Two of a carriage's four track rollers set its line along the rail and are never adjusted. Design what holds each of them.

- Datum: the roof of the roller's pocket in the aluminium carriage.
- Below the roof lie a 2 mm washer and then the roller, 15.9 mm high with a 12 mm bore. Its inner ring must be clamped.
- Above the roof is a 12 mm bore, 4 mm deep, followed by an M10 thread to 20.75 mm.
- The roller pushes sideways with up to 0.9 kN at its middle, and along its axis with 0.5 kN, which acts at the rod, 21.75 mm to the side.
- It is fitted from below and must end above the carriage's underside, 27 mm below the roof.
- Needed: 400 a year.

The roller's position must come from a fitted diameter, since a thread has play. The 11.98 mm journal therefore runs on through roller and washer, and 3 mm into the 12 mm bore in the roof. It stops short of the bore's 4 mm floor, so the head clamps the roller's ring before anything bottoms.

Sideways load bends the journal at the roof by 0.9 kN x 10 mm = 9 N m, and the axial load can add 0.5 kN x 22 mm = 11 N m. Together that is 20 000/169 = 118 N/mm². The M10 thread only clamps. At 20 N m it pulls 20/(0.2 x 0.010) = 10 kN, or 215 N/mm² in the 7.7 mm relief, the weakest section. 42CrMo4 bears that with a wide margin. The thread ends 18.5 mm above the roof.

It is turned from 17 mm hexagon bar, so the head needs no milling, and then blackened. The head is 6 mm high and ends 23.9 mm below the roof, inside the carriage.

CAD program (FreeCAD, mm):

```python
"""Fixed stud."""

import math
import FreeCAD as App
import Part
from FreeCAD import Vector

LEAD_IN = 0.5  # chamfer of bores, holes and shaft ends
FIT = 0.02  # play of a locating fit, on the diameter
ROLLER_B = 15.9
ROLLER_BORE = 12
WASHER_T = 2
HEAD_AF, HEAD_H, HEAD_FACE = 17, 6, 16.4  # stud heads
STUD_M, STUD_L, STUD_PILOT = 10, 18.5, 3  # lengths above the pocket's roof
RELIEF_D, RELIEF_W = 7.7, 3  # DIN 76
STACK = ROLLER_B + WASHER_T  # from a stud's head to the pocket's roof


def turned(points):
    """A solid of revolution about Z from (radius, height) points."""
    profile = [Vector(r, 0, z) for r, z in points]
    face = Part.Face(Part.makePolygon(profile + profile[:1]))
    return face.revolve(Vector(0, 0, 0), Vector(0, 0, 1), 360)


def stud_head():
    """A hexagon under z = 0, chamfered on its lower face."""
    corner = HEAD_AF / math.sqrt(3)
    drop = (corner - HEAD_FACE / 2) * math.tan(math.radians(30))
    points = [Vector(corner * math.cos(math.radians(60 * i)), corner * math.sin(math.radians(60 * i)), 0) for i in range(6)]
    hexagon = Part.Face(Part.makePolygon(points + points[:1])).extrude(Vector(0, 0, -HEAD_H))
    return hexagon.common(turned([(0, -HEAD_H), (HEAD_FACE / 2, -HEAD_H), (corner + 0.01, drop - HEAD_H), (corner + 0.01, 0), (0, 0)]))


journal, pilot, tip = (ROLLER_BORE - FIT) / 2, STACK + STUD_PILOT, STACK + STUD_L
run = (STUD_M - RELIEF_D) / 2
shaft = turned([(0, 0), (journal, 0), (journal, pilot - LEAD_IN), (journal - LEAD_IN, pilot), (RELIEF_D / 2, pilot), (RELIEF_D / 2, pilot + RELIEF_W),
                (STUD_M / 2, pilot + RELIEF_W), (STUD_M / 2, tip - run), (RELIEF_D / 2, tip), (0, tip)])

result = stud_head().fuse(shaft).removeSplitter()
Part.show(result)
```
